At the front of our patrol robot two upright plates carry the wishbones. A knock on one wheel tries to rack them, and I need a piece that ties them together and leads the blow into the lower rails.

Datum: centreline, midway between the plates, z from the ground. The plates' inner faces lie at y = ±44 and are about 212 wide at this height. A 30 mm square beam runs through both along y, its top at z = 180. Two 30 mm rails, centred at x = ±85, z = 175, end on the rear plate's outside. The lower wishbones pivot at x = ±50, z = 162 on 22 mm sleeves; swinging, they reach z = 173 below you.

Take 500 N rearward on one wheel, at x = 315. Outdoor use, 100 a year.

The plates are weak against bending out of their own plane, so the tie should be a flat web lying across them. I cut it by laser from 4 mm 5052-H32 sheet, which welds well to an aluminium frame.

It is 88 mm long, to fill the space between the plates, and lies on the beam from z = 180 to 184. That leaves 7 mm over the swinging wishbones and lets it be welded to the beam as well as to both plates. Its width of 200 mm reaches the outer faces of the lower rails, so the load arrives where the rails can take it.

At a rail the wheel's 500 N has a lever of 315 − 85 = 230 mm, which makes 115 N m. The web resists on edge: 4 × 88² / 6 = 5,160 mm³, so 22 MPa. That is modest even for metal softened by welding. A plain rectangle does the job.

The model, in FreeCAD:

```python
"""Tower web. Lies on the front beam and boxes the two suspension plates, so that a blow on one wheel passes into the lower rails.

Here y runs forward from the rear axle, so the brief's datum, midway between the plates, lies at y = 930; x and z are the brief's."""

import FreeCAD as App
import Part
from FreeCAD import Vector

WHEELBASE = 930
TUBE = 30
PLATE = 6
KEEL_X = 85
BEAM_Z = 165
TOWER = 100  # over both suspension plates
TOWER_WEB_W, TOWER_WEB_T, TOWER_WEB_Z = 2 * KEEL_X + TUBE, 4, BEAM_Z + TUBE / 2
depth = TOWER - 2 * PLATE

result = Part.makeBox(
    TOWER_WEB_W, depth, TOWER_WEB_T,
    Vector(-TOWER_WEB_W / 2, WHEELBASE - depth / 2, TOWER_WEB_Z),
)
Part.show(result)
```
